- Root of a mechanical finger: it carries the knuckle and comes off its anchor for service.
- Datum: knuckle axis, X to the tip, Y to the back of the hand.
- Pins across: 3 mm knuckle pin at (0, 0), which turns here; 3 mm rack pin at (−2.3, −9.1); 2.5 mm cross pin at (−7.4, −14.6), caught by the anchor's 4.6 mm wide hook.
- Anchor: face of 28 mm radius about (−34.2, 0). Two M2 threads, 5.2 mm apart, in a flat 29.2 mm from that centre, pointing 15° upwards.
- The first finger segment straddles it with an 11.0 mm gap, 10.3 mm further forward, and swings 90°, until it meets the front of the foot 1.8 mm ahead of the knuckle axis.
- Inside: a spring 10.2 mm across and 6.6 mm wide round the knuckle pin, and a 4.6 mm rack link.
- Loads: up to 5.3 kN on the rack pin, about 5.0 kN on the knuckle pin, about 1.8 kN on the cross pin. Wet use.
- 450 a year.

Three pins and a curved seat must agree in one small block, so it is milled from 7075-T6. Bare, it would corrode in wet use beside the stainless pins and screws, so it is anodised 15 µm thick and sealed. The model below gives the finished sizes. The film grows about 5 µm out of each wall, so the knuckle bore is first reamed to 3.04 mm, to end at 3.03 mm. In the two press bores a film would crack as the pins go in: these are reamed to 2.99 and 2.49 mm after sealing, and the retaining compound on the pins keeps water out of them.

The body is 10.8 mm wide, 0.2 mm less than the gap around it. Its foot is 10 mm, because it enters the narrower part of that gap at full bend. A 6.8 mm window holds the spring between 2 mm cheeks. Below it a 4.8 mm slot takes rack and hook, which leaves 2.6 mm cheeks for the rack pin. Less the countersinks that is 13.8 mm² of bearing: 5,300 / 13.8 = 384 MPa, which 7075 bears. The knuckle's thinner cheeks are pressed harder: 2 × 1.7 × 3 = 10.2 mm², and 5,000 / 10.2 = 490 MPa. That is still below the 600 MPa or so at which 7075 yields in bearing.

Rack pin and cross pin are pressed in; the knuckle bore has 0.03 mm to run. The seat clears the anchor's curve by 0.1 mm, so the base beds on the flat. The two countersunk screws pass above the spring window. Window corners of 1.3 mm suit a 2.5 mm cutter.

The part in CadQuery (millimetres):

```python
"""Base. Sizes are finished ones, after sealed anodising; the two press bores are reamed after it."""

import math
import cadquery as cq


def polar(radius, angle):
    return cq.Vector(radius * math.cos(math.radians(angle)), radius * math.sin(math.radians(angle)), 0)


KNUCKLE = cq.Vector(0, 0, 0)
RACK_PIVOT = cq.Vector(-2.3, -9.1, 0)
PIN, SMALL_PIN = 3, 2.5  # ISO 8734 m6
PRESS, RUN = -0.01, 0.03  # reamed holes for the stock pins, which are pressed in with retaining compound; running fits and spring are oiled
CHAMFER = 0.3  # the lead-in of every pin hole
SEAT, SEAT_R, SEAT_PLAY = cq.Vector(-34.2, 0, 0), 28, 0.1
SCREW_ANGLE, SCREW_PITCH = 15, 5.2
PAD_R = 29.2
PAD_HALF = 2
CROSS_PIN_ANGLE = -28.5
CROSS_PIN = SEAT + polar(30.5, CROSS_PIN_ANGLE)
BASE_W, BASE_FOOT_W, BASE_STEP = 10.8, 10, -6.6
BASE_FACE, BASE_TOP, BASE_BOSS_R, BASE_LOBE_R, EAR_R = 32.7, 3.2, 4.3, 4.1, 2.7
WINDOW_W, WINDOW_TOP, WINDOW_BOTTOM = 6.8, 6.2, -5.6
CORNER = 1.3  # left by a 2.5 mm cutter
WIDE_CORNER = 1.6  # left by a 3 mm cutter
CSK_M2 = 4.4
SLOT_W = 4.8


def at_screws(x, y):
    """A point given from the seat's centre, with x along the anchor screws."""
    return SEAT + polar(x, SCREW_ANGLE) + polar(y, SCREW_ANGLE + 90)


def lever(a, radius_a, b, radius_b):
    """Two eyes and the tangents between them."""
    heading = math.degrees(math.atan2((b - a).y, (b - a).x))
    spread = math.degrees(math.acos((radius_a - radius_b) / (b - a).Length))
    start = a + polar(radius_a, heading + spread)
    tangent = b + polar(radius_b, heading - spread)
    return (
        cq.Workplane()
        .moveTo(start.x, start.y)
        .threePointArc(a + polar(radius_a, heading + 180), a + polar(radius_a, heading - spread))
        .lineTo(tangent.x, tangent.y)
        .threePointArc(b + polar(radius_b, heading), b + polar(radius_b, heading + spread))
        .close()
    )


def nearest(body, *points):
    """The upright edges at those points."""
    return body.newObject(
        [body.edges(cq.selectors.NearestToPointSelector((p[0], p[1], 0))).val() for p in points]
    )


def pin_hole(centre, d, width):
    """A reamed hole through a piece of that width, countersunk at both ends."""
    half = [(d / 2, width / 2 - CHAMFER), (d / 2 + CHAMFER + 0.5, width / 2 + 0.5), (0, width / 2 + 0.5)]
    return (
        cq.Workplane("XZ")
        .polyline(half + [(r, -z) for r, z in reversed(half)])
        .close()
        .revolve(360, (0, 0, 0), (0, 1, 0))
        .translate(centre)
    )


BASE_HOLES = [
    (KNUCKLE, PIN + RUN, BASE_W),
    (RACK_PIVOT, PIN + PRESS, BASE_FOOT_W),
    (CROSS_PIN, SMALL_PIN + PRESS, BASE_FOOT_W),
]

# profile
pad_corner = at_screws(PAD_R, -PAD_HALF - 0.8)
top_corner = at_screws(BASE_FACE, BASE_TOP)
base = (
    cq.Workplane()
    .polyline([
        at_screws(PAD_R - 2.6, -PAD_HALF - 3.4),
        pad_corner,
        at_screws(PAD_R, BASE_TOP),
        top_corner,
        at_screws(BASE_FACE, -7),
        (1, 0),
        (1, RACK_PIVOT.y),
        CROSS_PIN,
        SEAT + polar(SEAT_R + 0.3, -25),
        SEAT + polar(SEAT_R - 0.5, -18),
    ])
    .close()
    .extrude(BASE_W / 2, both=True)
    .union(cq.Workplane().circle(BASE_BOSS_R).extrude(BASE_W / 2, both=True))
    .union(lever(RACK_PIVOT, BASE_LOBE_R, CROSS_PIN, EAR_R).extrude(BASE_W / 2, both=True))
)
base = nearest(base, pad_corner.toTuple(), (-1.4, 4), (1, -4.2), (1, -6.7)).fillet(WIDE_CORNER)
base = nearest(base, top_corner.toTuple()).fillet(0.8)
base = base.cut(cq.Workplane(origin=SEAT.toTuple()).circle(SEAT_R + SEAT_PLAY).extrude(BASE_W, both=True))

# narrower foot
for side in (1, -1):
    base = base.cut(
        cq.Workplane().box(30, 15, 2).translate((0, BASE_STEP - 7.5, side * (BASE_FOOT_W / 2 + 1)))
    )

for hole in BASE_HOLES:
    base = base.cut(pin_hole(*hole))

# the base's X runs along the anchor screws
base = base.rotate((0, 0, 0), (0, 0, 1), -SCREW_ANGLE)
seat = polar(SEAT.x, -SCREW_ANGLE)

# rounded top
front = (
    cq.Workplane(origin=(0, -20, 0))
    .box(40, seat.y + BASE_TOP + 20, BASE_W, centered=(True, False, True))
    .edges("|X and >Y")
    .fillet(2.5)
)
base = base.intersect(front)

# Seen along the anchor screws: room for the spring, and under it for the rack and the anchor's hook.
window = (
    cq.Workplane(origin=(0, WINDOW_BOTTOM, 0))
    .box(40, WINDOW_TOP - WINDOW_BOTTOM, WINDOW_W, centered=(True, False, True))
    .edges("|X")
    .fillet(CORNER)
)
slot = cq.Workplane(origin=(0, -18, 0)).box(40, 18, SLOT_W, centered=(True, False, True))
base = base.cut(window).cut(slot)

# anchor screws
result = (
    base.copyWorkplane(cq.Workplane("YZ", origin=(seat.x + BASE_FACE, seat.y, 0)))
    .pushPoints([(0, SCREW_PITCH / 2), (0, -SCREW_PITCH / 2)])
    .cskHole(2.2, CSK_M2, 90, 6)
)
```
